A rover's battery must stay above 0 °C to charge while it is −40 °C outside. A film heater on the pack gives 5 W. Two of these pieces, one turned over on the other, enclose the pack; 20 a year.

Origin: centre of the enclosure's underside.

- Pack: 68 × 56 × 19, edges R3, with the heater 0.2 thick on top.
- Below: flat ribs of the frame.
- Four posts, 6.4 across, at (±30, ±38), rise past the sides.
- Above: a deck at z = 33.2 with a soft pad 3 thick under it, which should be pressed to 2.
- Leads and the heater's flat cable leave together in the middle of the +x end, in a bundle up to 7 × 4.
- The pack must not rattle. It has to come out for replacement.

Heat sets the wall, and the posts limit it. From the pack's side to a post there are 6.8 mm, so I make the jacket 6 mm larger than the pack all round: 80 × 68 outside. With 0.5 play for the pack, 5.5 mm of foam is left at the sides and 6 above and below.

Rigid polyurethane at about 0.04 W/m K, over a mean area of 0.0164 m², loses 0.11 W a degree. At 40° that is 4.4 W, within the heater's 5 W, and the rover's own shell helps further.

Pack and heater are 19.2 high. With 6 of foam below and above, the stack is 31.2, which leaves the pad its 2 mm. Halves of 15.6 would just meet, but an exact fit doesn't clamp: the lid would rest on the lower half's rim, and a pack only slightly thin would lie loose, with 0.5 to slide on every side. So each half is 15.3 high. The lid rests on the pack with a slit of 0.6 between the halves, and the pad's push holds the pack, even one that is 0.5 thin. The slit is 1% of the jacket's area and holds still air, so the heat sum stands.

A notch 8 wide and 2.2 deep in one end passes the leads; two of them and the slit make an opening 5 high. It is centred, so both halves are the same routed piece.

The part in build123d (millimetres):

```python
"""Battery jacket."""

from build123d import *

WAY_W = 8  # cable ways through the foam
PACK = (68, 56, 19)
PACK_R = 3
HEATER = (60, 34, 0.2)
JACKET_WALL = 6
JACKET_PLAY = 0.5
JACKET_H = JACKET_WALL + (PACK[2] + HEATER[2]) / 2  # to the middle of the stack
JACKET_SLIT = 0.6  # between the halves, so that the upper one rests on the pack
JACKET_NOTCH = 2.5  # from the middle of the stack
HANG = (Align.CENTER, Align.CENTER, Align.MAX)


def jacket_outline(grow):
    with BuildSketch() as outline:
        RectangleRounded(PACK[0] + 2 * grow, PACK[1] + 2 * grow, PACK_R + grow)
    return outline.sketch


outside, room = jacket_outline(JACKET_WALL), jacket_outline(JACKET_PLAY)
with BuildPart() as jacket:
    extrude(outside, JACKET_H - JACKET_SLIT / 2)
    extrude(Pos(0, 0, JACKET_WALL) * room, JACKET_H, mode=Mode.SUBTRACT)
    with Locations((PACK[0] / 2, 0, JACKET_H)):
        Box(PACK[0] / 2, WAY_W, JACKET_NOTCH, align=HANG, mode=Mode.SUBTRACT)  # for the leads

result = jacket.part
```
